A gearmotor locks the lid of a benchtop centrifuge by swinging a slotted hook. Design the crank between them. Sizes are seen from the front with the lock shut, from the shaft's axis and the rear face of the motor's bracket.

- Shaft: 5.97 mm, ending 10 mm behind the bracket, with a flat on top, 2.5 mm from the axis. It gives 0.5 N m.
- Gearbox screws: two M3 pan heads, 8 mm left of the axis and 9 mm above and below it, stand 2.4 mm out of the bracket's rear face.
- Hook: a plate 14 to 18 mm behind the bracket, pivoted 32 mm left and 16 mm below. A standard 4 x 14 mm pin runs in its slot, which rises to the right at 15.3 degrees.
- The hook must swing 22.6 degrees. When locked, a pull on it must not turn the shaft.
- A switch below must be pressed only when locked. Its case is 17.5 mm from the axis. The 3 mm plunger, centred 5.15 mm behind the bracket, stands out 2.8 mm, switches after 1.2 mm and bottoms after 2.2 mm.
- 800 a year.

One piece has to move the hook and report that it is locked, so I make the crank a cam with a hole for the pin.

The hook's pivot is 35.8 mm away, and half its swing is 11.3 degrees: 35.8 x sin 11.3 = 7 mm for the pin's radius. The locked pin stands square to the slot, so the hook can only push it towards or away from the shaft's axis.

The round is 14.5 mm in radius and leaves the plunger free by 0.2 mm. One lobe reaches 16.5 mm. That presses the plunger 1.8 mm, past its switching point and 0.4 mm short of its end.

In mid-swing the pin takes 0.5 / 0.007 = 71 N, and more near the locked end. Brass should bear that, and mills quickly. Cam and both bores are cut in one set-up, which keeps lobe and pin in step. Flush with the shaft's end, the 7 mm thickness clears the gearbox's screw heads by 0.6 mm, covers the whole plunger and gives the pressed pin a long seat in its 3.97 mm hole. An M3 set screw opposite the lobe bears on the shaft's flat.

CAD program (build123d, mm):

```python
"""Crank, seen from the front with the lock shut: x to the right, y up, the shaft's axis at x = y = 0.
z = 0 is its rear face, flush with the shaft's end 10 mm behind the bracket; z runs forward, towards the bracket."""

from math import asin, atan2, cos, degrees, hypot, radians, sin, sqrt
from build123d import *

UP = (0, 0, 1)
CUT = Mode.SUBTRACT
CRANK_OFF = (32, 16)
CRANK_R = 7
CAM_T = 7
CAM_R = 14.5
CAM_LIFT = 2
HOOK_SWING = 2 * degrees(asin(CRANK_R / hypot(*CRANK_OFF)))
SLOT_ANGLE = degrees(atan2(CRANK_OFF[1], CRANK_OFF[0])) - HOOK_SWING / 2
CRANK_PIN = (CRANK_R * sin(radians(SLOT_ANGLE)), -CRANK_R * cos(radians(SLOT_ANGLE)))  # locked at dead centre


def rods(d, z0, z1, points=((0, 0),), plane=Plane.XY, d1=None):
    """Cylinders, or cones from d to d1, that stand square to a plane at points of it."""
    seats = [Plane(plane.from_local_coords((x, y, z0)), plane.x_dir, plane.z_dir) for x, y, *_ in points]
    return [Solid.make_cone(d / 2, d1 / 2, z1 - z0, s) if d1 else Solid.make_cylinder(d / 2, z1 - z0, s) for s in seats]


def cam_outline():
    """A round with one lobe, which trips the lock switch at dead centre."""
    lobe_r = 8
    off = CAM_R + CAM_LIFT - lobe_r
    down = (CAM_R - lobe_r) / off
    out = sqrt(1 - down ** 2)
    with BuildSketch() as cam:
        with BuildLine():
            back = ThreePointArc((CAM_R * out, -CAM_R * down), (0, CAM_R), (-CAM_R * out, -CAM_R * down))
            lobe = ThreePointArc((-lobe_r * out, -off - lobe_r * down), (0, -off - lobe_r), (lobe_r * out, -off - lobe_r * down))
            Line(back @ 1, lobe @ 0)
            Line(lobe @ 1, back @ 0)
        make_face()
    return cam.face()


with BuildPart() as crank:
    extrude(cam_outline(), CAM_T, dir=UP)
    add(rods(6, 0, CAM_T) + rods(3.97, 0, CAM_T, [CRANK_PIN]), mode=CUT)
    add(rods(3, -CAM_R, 0, [(0, CAM_T / 2)], Plane.XZ), mode=CUT)  # set screw, with thread locker, on the shaft's flat

result = crank.part
```
